A coil spring presses a vehicle's drive wheel to the floor. It stands on the chassis and pushes up on a 12 mm steel arm, and it must go in from above through a 36 mm hole in that arm after the arm has been pinned. This part closes the hole and holds the spring's upper end. From the spring's axis, the arm has M6 threads 27 mm to the front and rear, and a side plate stands 27 mm to one side. The spring is 32 mm outside, 102 mm free and 86 mm fitted, at 94 N/mm; the arm's swing shortens it by a further 2.4 mm. A centring peg with a 10 mm shank has to be held too. Production takes 1,200 a year.

The fitted spring pushes with 94 × 16 = 1.5 kN, and with 1.73 kN at the end of the swing. The cap is a small beam between two screws 54 mm apart.

A plate 36 mm wide and 6 mm thick keeps 26 mm of width beside the peg's hole, or 156 mm³ in bending. The stress is 1,730 × 54 / 4 / 156 = 150 MPa, so S235 is enough. The plate is laser cut, and only the 10 mm hole is reamed, because the peg is pressed into it.

At 70 mm long, the cap rests on the arm beyond both ends of the 36 mm hole. Its width leaves 9 mm to the side plate. Two 6.6 mm holes take long M6 screws, which draw the cap down the last 16 mm and compress the spring without a special tool. They let it off in the same way.

The part in FreeCAD (millimetres):

```python
"""Spring cap. Its long screws draw the spring down after the arm is pinned, and let it off before the pin is drawn."""

import FreeCAD as App
import Part
from FreeCAD import Vector

CLEAR = {3: 3.4, 4: 4.5, 5: 5.5, 6: 6.6, 8: 9, 10: 11}
SPRING_CAP = (36, 70, 6)
SPRING_CAP_BOLTS = [(0, -27), (0, 27)]
PEG_SHANK = (10, 5.5)

length, width, thickness = SPRING_CAP
cap = Part.makeBox(length, width, thickness, Vector(-length / 2, -width / 2, 0))
corners = [e for e in cap.Edges if abs(e.Vertexes[0].Z - e.Vertexes[-1].Z) > thickness / 2]
cap = cap.makeFillet(8, corners)

holes = [Part.makeCylinder(PEG_SHANK[0] / 2, thickness)]
for x, y in SPRING_CAP_BOLTS:
    holes.append(Part.makeCylinder(CLEAR[6] / 2, thickness, Vector(x, y, 0)))
cap = cap.cut(holes)

result = cap
Part.show(result)
```
